The outer wall of an air shower is 1 mm 304 sheet, and the air behind the filter presses it outward. Two upright stiffeners on its inner face are to keep it nearly flat. Design the stiffener.

- They stand 170 mm to each side of the wall's middle. The next supports are the ends of the air space, 360 mm from the middle.
- Heights from the floor: a deck's flange is joined to the wall up to 590 mm, and a lid's underside is at 1612 mm. Deck and lid can take the stiffeners' load.
- Pressure: at most 750 Pa.
- The building's wall is only 10 mm away outside.
- The air space narrows to 38 mm in depth. Air rises through it and must still pass in front of the stiffeners.
- The air is unfiltered, at 10 to 35 °C. There is no access once the booth is installed.
- Quantity: 1,200 a year.

Each rib supports a strip of wall 170 + 95 = 265 mm wide, so it carries 0.00075 x 265 = 0.2 N per mm of height. I chose a hat section, because it is stiff for its weight and its two brims lie flat on the wall for spot welding.

The hat is 20 mm high, which leaves 18 mm of the air space in front of it. It stands along the air's path and hardly hinders it. Its crown is 42 mm wide, and the brims bring the whole to 70 mm.

In 1 mm sheet its second moment of area is about 7,350 mm⁴. Over its length of 1016 mm the moment is 0.2 x 1016² / 8 = 25,800 N mm. That gives about 39 MPa and a bow of about 2 mm, even without help from the wall.

The rib ends 3 mm from the deck's flange and from the lid, so only a short piece of wall has to pass the load on.

It is laser-cut and folded from 304 like the wall, and passivated after welding.

CAD program (build123d, mm):

```python
"""Wall rib. Keeps the outer wall flat under the plenum's pressure.
It is drawn lying along y, with its brims on the wall's inner face, z = 0; y = 0 is its middle, 1101 mm over the floor."""

import math
from build123d import *

SKIN = 1
TAB = 20  # welding flanges
DECK_Z = 570
LID_Z = 1612
RIB_W = 40
RIB_H = 20
RIB_BRIM = 15
RIB_Z = (DECK_Z + TAB + 3, LID_Z - 3)  # the wall's ribs hand their load to deck and lid
Z = Vector(0, 0, 1)


def folded(points, t):
    """Section of a sheet t thick that lies to the left of the points. A corner's inside radius is t, or its third number."""
    spots = [Vector(*p[:2]) for p in points]
    ways = [(b - a).normalized() for a, b in zip(spots, spots[1:])]
    lefts = [Z.cross(w) for w in ways]
    with BuildSketch() as section:
        with BuildLine():
            for face in (0, t):
                here = spots[0] + lefts[0] * face
                for k in range(1, len(spots) - 1):
                    hand = math.copysign(1, ways[k - 1].cross(ways[k]).Z)
                    radius = (points[k][2] if len(points[k]) > 2 else t) + t * (hand > 0)
                    setback = radius * math.tan(math.radians(ways[k - 1].get_angle(ways[k])) / 2)
                    centre, arm = spots[k] - ways[k - 1] * setback + lefts[k - 1] * hand * radius, face - hand * radius
                    arc = [centre + n * arm for n in (lefts[k - 1], (lefts[k - 1] + lefts[k]).normalized(), lefts[k])]
                    Line(here, arc[0])
                    ThreePointArc(*arc)
                    here = arc[2]
                Line(here, spots[-1] + lefts[-1] * face)
            for k in (0, -1):
                Line(spots[k], spots[k] + lefts[k] * t)
        make_face()
    return section.sketch


def both_sides(half):
    """The points of a symmetric section, from those of its right half."""
    return [(-p[0], *p[1:]) for p in reversed(half)] + list(half)


length = RIB_Z[1] - RIB_Z[0]
t = SKIN
wide = RIB_W
high = RIB_H

with BuildPart() as rib:
    extrude(Plane.XZ * folded(both_sides([(wide / 2, high - t), (wide / 2, 0), (wide / 2 + RIB_BRIM, 0)]), t), length / 2, both=True)

result = rib.part
```
